Three of these lock a mower's removable body onto its posts. Owners release them for cleaning, without special tools. Datum: the fastener's axis and the body surface under its head, mm.

- It drops into a well 18.4 across. The body's floor there is 3 thick, with a keyhole 10 x 5.
- Directly below lies the post's head: a wall 3 thick with a slot 9.8 x 5.2 in line with the keyhole, over a round room 10.2 across.
- A quarter turn locks it. It must pull the post's head up against the body, which may lie up to 0.5 apart.
- It must not work loose from vibration. The post's rubber keeps a light pull on it.
- Load: 70 N when the mower is lifted by its body.
- Rain, grit, sun. 60,000 a year.

The two walls make a grip of 6 mm, so a bar starts 6 mm under the head. At 9.4 x 4.8 mm it passes both slots and turns in the 10.2 mm room with 0.4 mm to spare at each end.

The bar's upper face slopes down to both long sides by almost 0.9 mm. As it turns, these ramps catch a post head that hangs low and draw it up. A flat strip in the middle then rests on the wall, so the rubber's pull has no slope to turn it back.

Acetal slides on the post without grease and doesn't swell in rain. Sun makes the plain grade chalk and crack, so it must be a black one, stabilised against UV. In the 4.6 mm shank 70 N makes only 70 / 16.6 = 4.2 MPa. The head, 17 mm across and 3.7 mm high in the middle, fills the well and has a slot 2 mm wide for a coin. It is injection moulded, with the mould parting along the axis so that head and bar need no slides.

The part in FreeCAD (millimetres):

```python
"""Shell fastener. z = 0 under its head; the bar lies along y, locked."""

import FreeCAD as App
import Part
from FreeCAD import Vector

WALL = 3
LOCK_D, LOCK_H, LOCK_SHANK, LOCK_BAR, LOCK_SLOT = 17, 3.5, 4.6, 9.4, 2
LOCK_RAMP = 1.2  # on the bar, to draw the post's head up


def around(points):
    """A closed outline from the points of its +y side."""
    return list(points) + [(x, -y) for x, y in points[::-1] if y]


def profile(*points):
    """A face in the XZ plane, to revolve about z or to extrude along y."""
    corners = [Vector(x, 0, z) for x, z in points]
    return Part.Face(Part.makePolygon(corners + corners[:1]))


grip, half = 2 * WALL, LOCK_SHANK / 2 + 0.1

bar = Part.makeBox(2 * half, LOCK_BAR, WALL, Vector(-half, -LOCK_BAR / 2, -grip - WALL))
upright = [e for e in bar.Edges if e.BoundBox.ZLength > WALL / 2]
bar = bar.makeFillet(2.2, upright)

ramp = profile((-3, -grip - WALL), (3, -grip - WALL), (3, -grip - LOCK_RAMP), (0.8, -grip), (-0.8, -grip), (-3, -grip - LOCK_RAMP))
ramp = ramp.translated(Vector(0, -LOCK_BAR, 0)).extrude(Vector(0, 2 * LOCK_BAR, 0))
bar = bar.common(ramp)

post = profile((0, LOCK_H + 0.2), (2, LOCK_H + 0.2), (LOCK_D / 2 - 0.6, LOCK_H), (LOCK_D / 2, LOCK_H - 0.6), (LOCK_D / 2, 0.2), (LOCK_SHANK / 2, 0), (LOCK_SHANK / 2, -grip - 1), (0, -grip - 1))
post = post.revolve(Vector(0, 0, 0), Vector(0, 0, 1), 360)
lock = bar.fuse(post).removeSplitter()

floor = LOCK_H - 1.8
corners = [Vector(x, y, floor) for x, y in around([(-9, LOCK_SLOT / 2 + 0.15), (0, LOCK_SLOT / 2), (9, LOCK_SLOT / 2 + 0.15)])]
slot = Part.Face(Part.makePolygon(corners + corners[:1])).extrude(Vector(0, 0, LOCK_H + 1 - floor))

result = lock.cut(slot)
Part.show(result)
```
